Each of a robot's five axes has a bush through which a probe finds zero. Inside slides a small part that the probe pushes against the next link. Heights count from the bush's seat, with the link below.

- Bush: 5 mm bore from -12 to +2, then a 10 mm wide chamber up to its mouth at +22.
- Spring: 8 mm outside, 7 inside, standing on the chamber's floor at +2. At rest its top is at +17, where it must lift the part.
- Link: flat track at -48, with a conical notch 10 mm wide and 3.5 deep. At rest the part clears the track by 2 mm; pushed, it reaches the notch's bottom.
- At rest it stays below the bush's mouth and can't fall out either way.
- Slides thousands of times, unoiled, in damp air.
- 1500 a year.

It has to slide dry, not rust and keep its point, so I use 420 stainless: turned, hardened, then ground to 4.98 mm for the 5 mm bore.

At rest the tip stands at -46, 2 mm off the track, and the top at +21, 1 mm inside the mouth. That makes 67 mm. The point is a cone of about 90° with a 0.6 mm flat. It is steeper than the notch, so it touches the bottom first, and the small flat doesn't chip.

Two grooves, 4 mm in diameter and 0.8 wide, take standard retaining clips. The upper clip sits on the spring at +17 and lifts the pin. The lower one meets the bush's end at -12, sets the rest position and keeps the pin from leaving upward. With clips instead of a collar, the pin is plain bar and can be ground in one pass.

The model, in CadQuery:

```python
"""Feeler pin."""

import cadquery as cq

SLIP = 0.02
FEELER_REACH = 48


def notch(r, depth, z0, z1):
    return [(r, z0), (r + depth, z0), (r + depth, z1), (r, z1)]


STUD_L = 12
FEELER_D = 5
SPRING_Z = (2, 17)
CLIP_T = 0.7
FEELER_R = (FEELER_D - SLIP) / 2
FEELER_TIP = 2 - FEELER_REACH
CLIP_Z = (-STUD_L - CLIP_T, SPRING_Z[1])
CLIP_GROOVES = [(CLIP_Z[0], CLIP_Z[0] + 0.8), (CLIP_Z[1] - 0.1, CLIP_Z[1] + CLIP_T)]  # DIN 6799, size 4
FEELER_PROFILE = [
    (0, FEELER_TIP),
    (0.3, FEELER_TIP),
    (FEELER_R, FEELER_TIP + 2.2),
    *(p for sides in CLIP_GROOVES for p in notch(FEELER_R, 2 - FEELER_R, *sides)),
    (FEELER_R, 20.5),
    (2, 21),
    (0, 21),
]

result = cq.Workplane("XZ").polyline(FEELER_PROFILE).close().revolve(360, (0, 0, 0), (0, 1, 0))
```
